- Hangs a payload rail from a flat plate under a drone, or a payload tray from the same rail.
- Datum: the plate's face. The rail's centre lies 13.5 mm from it, and the rail runs parallel to the plate.
- Rail: 12 mm tube in a bought rubber grommet, made for a 16 mm hole in 6 mm thick material.
- Plate: 2 mm thick, two 3.2 mm holes, 9.2 mm either side of the rail's centre line, for M3 x 6 screws.
- Another plate lies 27 mm from the datum, beyond the rail.
- Load: 5 kg payload on four hangers. With 3 g at landing and only two of them bearing, 74 N each.
- Dry weather, vibration from rotors.
- 800 a year.

Since the grommet sets a 16 mm eye in 6 mm of metal, the hanger becomes a flat milled profile of that thickness. Outline and eye are cut from one side of the 6061 blank, the other side is faced, and the threads are tapped in a jig.

The eye has a 21 mm outside, so its wall is 2.5 mm. At 74 N the two sides carry 74 / (2 x 2.5 x 6) = 2.5 MPa; the wall is there for knocks and for milling without chatter. The hanger ends 24 mm from its plate, 3 mm short of the plate beyond.

The foot widens to 26 mm to take both screws. Their threads are 5 mm deep in 6 mm holes, enough for the 4 mm that each screw enters, and stay clear of the eye.

The part in FreeCAD (millimetres):

```python
"""Rail hanger."""

import FreeCAD as App
import Part
from FreeCAD import Vector

HANGER_H = 13.5
HANGER_W, HANGER_T, HANGER_RING, HANGER_BORE, HANGER_SCREW, HANGER_THREAD = 26, 6, 21, 16, 9.2, (5, 6)

y = -HANGER_T / 2
foot_left = Vector(-HANGER_W / 2, y, 0)
foot_right = Vector(HANGER_W / 2, y, 0)
ring_right = Vector(HANGER_RING / 2, y, HANGER_H)
ring_top = Vector(0, y, HANGER_H + HANGER_RING / 2)
ring_left = Vector(-HANGER_RING / 2, y, HANGER_H)

profile = Part.Wire([
    Part.LineSegment(foot_left, foot_right).toShape(),
    Part.LineSegment(foot_right, ring_right).toShape(),
    Part.Arc(ring_right, ring_top, ring_left).toShape(),
    Part.LineSegment(ring_left, foot_left).toShape(),
])
hanger = Part.Face(profile).extrude(Vector(0, HANGER_T, 0))
hanger = hanger.cut(Part.makeCylinder(HANGER_BORE / 2, HANGER_T + 2, Vector(0, y - 1, HANGER_H), Vector(0, 1, 0)))

for x in (-HANGER_SCREW, HANGER_SCREW):
    hanger = hanger.cut(Part.makeCylinder(1.5, HANGER_THREAD[0], Vector(x, 0, 0)))  # M3
    hanger = hanger.cut(Part.makeCylinder(1.25, HANGER_THREAD[1], Vector(x, 0, 0)))

result = hanger
Part.show(result)
```
